A welded box beam crosses a transfer cart between its wheels. Cross walls inside keep the box square; this is one of them. Positions are from the beam's web and the top of its bottom flange.

- The web is at 0 and reaches 131 mm up. The opposite wall is at 375 mm.
- The roof is one bent plate. Its underside is level at 131 mm from the web to 21 mm out, climbs to 383 mm at 78 mm out, then runs level to the opposite wall. The upper bend has an inside radius of 12 mm.
- The beam takes up to 54 kN, half a loaded truck, shared by four such walls.
- 48 a year.

The outline follows the inside of the box, so that it can be welded to the flange and both side walls, and the roof, which goes on last, rests on it. That makes it a flat laser-cut blank in S355 with no bends.

Its share of the load is about 14 kN. The plate is lowest at the web, where all of that passes through 131 mm of height. At 9.5 mm thick the mean shear there is 14,000 / (131 × 9.5) = 11 MPa. There is a 100 mm hole further out, and beside that hole 283 mm of the full height is left, which gives 5 MPa. So strength doesn't set the thickness. The plate is there to hold a shape and to take fillet welds against heavier walls.

The one corner that needs care is under the roof's upper bend. A blank with a sharp corner, or a radius under 12 mm, would touch in the bend and hold the roof off. I round it to 24 mm, so the plate seats on the flats either side.

The part in OpenSCAD (millimetres):

```openscad
// Inner diaphragm.
//
// The beam's web is at x = 1800, with the opposite wall toward +x; the top of the bottom flange is at z = 94.05.

$fn = 96;
eps = 0.01;

T8 = 7.94;
T10 = 9.53;
T19 = 19.05;
T25 = 25.4;
MODULE_L = 2200;
BOTTOM = 75;
TOP = 485;
DECK_UNDER = 225;
DECK = DECK_UNDER + T8;
DECK_RADIUS = 12;
REAR_X = MODULE_L - T25;
INNER_FOOT = 1815;
INNER_CREST = 1872;
WEB_T = 20;
WEB_X = 1780;
FLANGE_T = T19;
DIAPHRAGM_HOLE = 100;
DIAPHRAGM_HOLE_Z = 300;
AXLE_X = 1995;

// The skin's slope from the vertical, and the step to its underside at a bend, per unit of thickness
lean = atan2(INNER_CREST - INNER_FOOT, TOP - DECK);
step = [tan((90 - lean) / 2), -1];

// An arc about c from angle a to angle b
function arc(c, r, a, b, n = 24) =
    [for (i = [0 : n]) let (t = a + (b - a) * i / n) c + r * [cos(t), sin(t)]];

// The room inside the inner beam, above that height
module beam_section(bottom) {
    web = WEB_X + WEB_T;
    crest = [INNER_CREST, TOP] + T8 * step;
    foot = [INNER_FOOT, DECK] + T8 * step;
    r = 2 * DECK_RADIUS;
    polygon(concat(
        [[REAR_X, bottom], [REAR_X, TOP - T8]],
        arc(crest + r * step, r, 90, 180 - lean),
        [foot, [web, DECK_UNDER], [web, bottom]]
    ));
}

module plate() {
    rotate([90, 0, 0])
        difference() {
            linear_extrude(height = T10, center = true)
                beam_section(BOTTOM + FLANGE_T);
            translate([AXLE_X, DIAPHRAGM_HOLE_Z, 0])
                cylinder(h = T10 + 2 * eps, d = DIAPHRAGM_HOLE, center = true);
        }
}

plate();
```
